Design the drive sprocket for a rubber track. Each robot has two, so we need 20 a year.

The belt has a 72 mm pitch and must wrap the wheel in ten pitches, with its running face at 105 mm radius. Its carcass is 22 mm thick. The windows for the teeth are 40 mm long and 23 mm wide, between two rows of guide horns 27 mm apart.

The wheel sits against the flange of a hydraulic hub motor, on a 138 mm register, with ten M10 threads, 16 mm deep, on a 158 mm circle. The seat lies 9.5 mm inboard of the belt's middle.

Torque is 450 N m, with peaks of 510 N m in both directions, at 70 rpm. Sand, grit and water get in all the time.

Grit grinds the teeth, so hardness matters more than precision. I cut the wheel from 19 mm wear plate of 450 HB, which needs no heat treatment afterwards. In a 23 mm window that thickness leaves 2 mm on each side, and half of it places the wheel on the belt's middle.

The rim, at 105 mm radius, carries the running face. Ten tapered teeth rise to 124 mm, 3 mm short of the carcass's outside. At the running face they are 33 mm wide in a 40 mm window, so they enter freely; their tips narrow to 16 mm with 5 mm corners.

The peak pull is 510 / 0.1146 = 4.45 kN. Even on one tooth it causes only about 12 MPa of bending, which leaves the width free to wear. The 138.5 mm bore fits over the register. The ten 11 mm screw holes lie in line with the teeth and are drilled after laser cutting.

CAD program (build123d, mm):

```python
"""Sprocket."""

import math
from build123d import *

PLATE_19 = 19.05
CLEAR = {3: 3.4, 4: 4.5, 5: 5.5, 6: 6.6, 8: 9, 10: 11, 12: 13.5, 16: 17.5, 20: 22}


def polar(radius, angle):
    return radius * math.cos(math.radians(angle)), radius * math.sin(math.radians(angle))


def circle_of(radius, count, start=0):
    return [polar(radius, start + 360 * k / count) for k in range(count)]


def outline(*points, plane=Plane.XY):
    """A closed sketch through the points; a third number rounds that corner."""
    with BuildSketch(plane) as sketch:
        with BuildLine():
            Polyline(*[p[:2] for p in points], close=True)
        make_face()
        for p in points:
            if len(p) == 3:
                fillet(sketch.vertices().sort_by_distance((*p[:2], 0))[0], p[2])
    return sketch.sketch


SPROCKET_TEETH = 10
BELT_IN = 105
MOTOR_CIRCLE = 158
MOTOR_HUB = 138
SPROCKET_SCREWS = circle_of(MOTOR_CIRCLE / 2, SPROCKET_TEETH, 90)

with BuildPart() as sprocket:
    with BuildSketch():
        Circle(BELT_IN - 0.05)
        with PolarLocations(0, SPROCKET_TEETH, 90):
            add(outline((100, -19), (124, -8, 5), (124, 8, 5), (100, 19)))
        Circle(MOTOR_HUB / 2 + 0.25, mode=Mode.SUBTRACT)
        with Locations(*SPROCKET_SCREWS):
            Circle(CLEAR[10] / 2, mode=Mode.SUBTRACT)
    extrude(amount=PLATE_19)

result = sprocket.part
```
